Needed: a small pinion that turns with the first wheel of a servo's gear train and drives the second. Heights in mm from the first wheel's lower face.

- First wheel: bore 2.0, from 0 to 0.6, countersunk above; the pinion is pressed in and must hold 20 mN m.
- Both turn on a fixed, greased pin of 1.24 at 3,760 rpm, with about 0.01 play after pressing. They are dropped on from above.
- Driven wheel: 46 teeth, module 0.2, 20 degrees, profile shift −0.3, from 0.95 to 1.65; centre distance 5.7. Reduction 46:11.
- On the opposite side a wheel of 9.3 diameter turns 6.0 away, from 2.15 up. The pinion must stay outside it in plan.
- Another gear on the same pin starts at 2.0.
- Nothing finer than module 0.3 can be hobbed here.
- 50,000 a year.

With 11 teeth of module 0.2, beyond our hobs, the pinion is metal-injection moulded in 16MnCr5.

The neighbour's edge lies 6.0 − 4.65 = 1.35 mm from the axis. Full teeth would reach 1.36 mm, so I shorten them by a quarter of a module, to 1.31 mm. The upper end also runs out in a 0.2 mm cone. The teeth are still full beyond 1.65 mm, where the driven wheel ends.

The lower 0.6 mm is ground down to 2.025 mm. What remains of the teeth bites into the wheel's 2.0 mm bore, so no key is needed.

That grip closes the pinion's own bore. I size it to 1.27 mm instead of 1.25, so that it still turns on the 1.24 mm pin. Between bore and tooth root 0.27 mm of steel remains; it is case-hardened only 0.05 mm deep, to keep a tough core. The pinion is 1.95 mm long, 0.05 mm short of the gear above.

The model, in FreeCAD:

```python
"""First pinion."""

import FreeCAD as App
import Part
from FreeCAD import Vector
from math import acos, cos, pi, radians, sin, tan

FAST_THINNING = 0.015


class Gear:
    def __init__(self, module, teeth, shift, topping=0, thinning=FAST_THINNING):
        self.module = module
        self.teeth = teeth
        self.shift = shift
        self.topping = topping
        self.thinning = thinning


FIRST_PINION = Gear(0.2, 11, 0.3, 0.25)
PRESSURE_ANGLE = 20


def tip_d(gear):
    return gear.module * (gear.teeth + 2 * (1 + gear.shift - gear.topping))


MOUTH_LEAD = 0.1
CENTRE_BORE = 1.25
STUB_GRIP = 0.025  # of a pinion's ground-down teeth in its wheel
FIRST_CLOSURE = 0.02
FIRST_PINION_BORE = CENTRE_BORE + FIRST_CLOSURE
FIRST_FACE = 0.6
FIRST_BORE = 2.0
FIRST_L = 1.95
FIRST_END_D, FIRST_END_H = 1.9, 0.2  # the pinion's teeth run out in a cone, well under the 9.3 mm wheel on the opposite side


def toothed(gear):
    """An involute outline with a tooth on +X."""
    m, z, shift, angle = gear.module, gear.teeth, gear.shift, radians(PRESSURE_ANGLE)
    base, root, tip = m * z / 2 * cos(angle), m * (z / 2 - 1.25 + shift), tip_d(gear) / 2
    thick = pi / 2 + 2 * shift * tan(angle) - gear.thinning / m

    def at(r, turn):
        return Vector(r * cos(turn), r * sin(turn), 0)

    def half(r):
        roll = acos(min(base / r, 1))
        return thick / z + tan(angle) - angle - tan(roll) + roll

    low = root + 0.25 * m  # the root is rounded below this
    foot = max(base, low)
    radii = [foot + (tip - foot) * (k / 4) ** 1.5 for k in range(5)]
    edges, pitch = [], 2 * pi / z
    for middle in (k * pitch for k in range(z)):
        for side in (-1, 1):
            flank = Part.BSplineCurve()
            flank.interpolate([at(r, middle + side * half(r)) for r in radii])
            edges.append(flank.toShape())
            if foot > low:
                edges.append(Part.LineSegment(at(low, middle + side * half(foot)), at(foot, middle + side * half(foot))).toShape())
        edges.append(Part.Arc(at(tip, middle - half(tip)), at(tip, middle), at(tip, middle + half(tip))).toShape())
        edges.append(Part.Arc(at(low, middle + half(foot)), at(root, middle + pitch / 2), at(low, middle + pitch - half(foot))).toShape())
    return Part.Face(Part.Wire(Part.sortEdges(edges)[0]))


def ring(*section):
    """A ring about Z, from the (radius, z) corners of its section."""
    # drawn on -X, between two teeth, so that the seam splits no tooth
    points = [Vector(-r, 0, z) for r, z in section]
    face = Part.Face(Part.makePolygon(points + points[:1]))
    return face.revolve(Vector(0, 0, 0), Vector(0, 0, 1), 360)


def end_cone(z, end_d, outside_d, height):
    """The ring that is taken off the end of a pinion or spline at z."""
    return ring((end_d / 2, z), (outside_d - end_d / 2, z), (outside_d - end_d / 2, z - 2 * height))


def stubbed_pinion(gear, length, wheel_bore, stub_l):
    """A pinion, not yet bored, whose lower end is ground down to go into its wheel."""
    stub_r, tip_r = (wheel_bore + STUB_GRIP) / 2, tip_d(gear) / 2
    pinion = toothed(gear).extrude(Vector(0, 0, length))
    return pinion.cut(ring((stub_r - MOUTH_LEAD, 0), (tip_r + 1, 0), (tip_r + 1, stub_l), (stub_r, stub_l), (stub_r, MOUTH_LEAD)))


stock = 0.0

pinion = stubbed_pinion(FIRST_PINION, FIRST_L, FIRST_BORE + 2 * stock, FIRST_FACE)
pinion = pinion.cut(end_cone(FIRST_L, FIRST_END_D, tip_d(FIRST_PINION), FIRST_END_H))
pinion = pinion.cut(Part.makeCylinder(FIRST_PINION_BORE / 2, FIRST_L))
pinion = pinion.cut(Part.makeCone(FIRST_PINION_BORE / 2 + MOUTH_LEAD, FIRST_PINION_BORE / 2, MOUTH_LEAD))

result = pinion
Part.show(result)
```
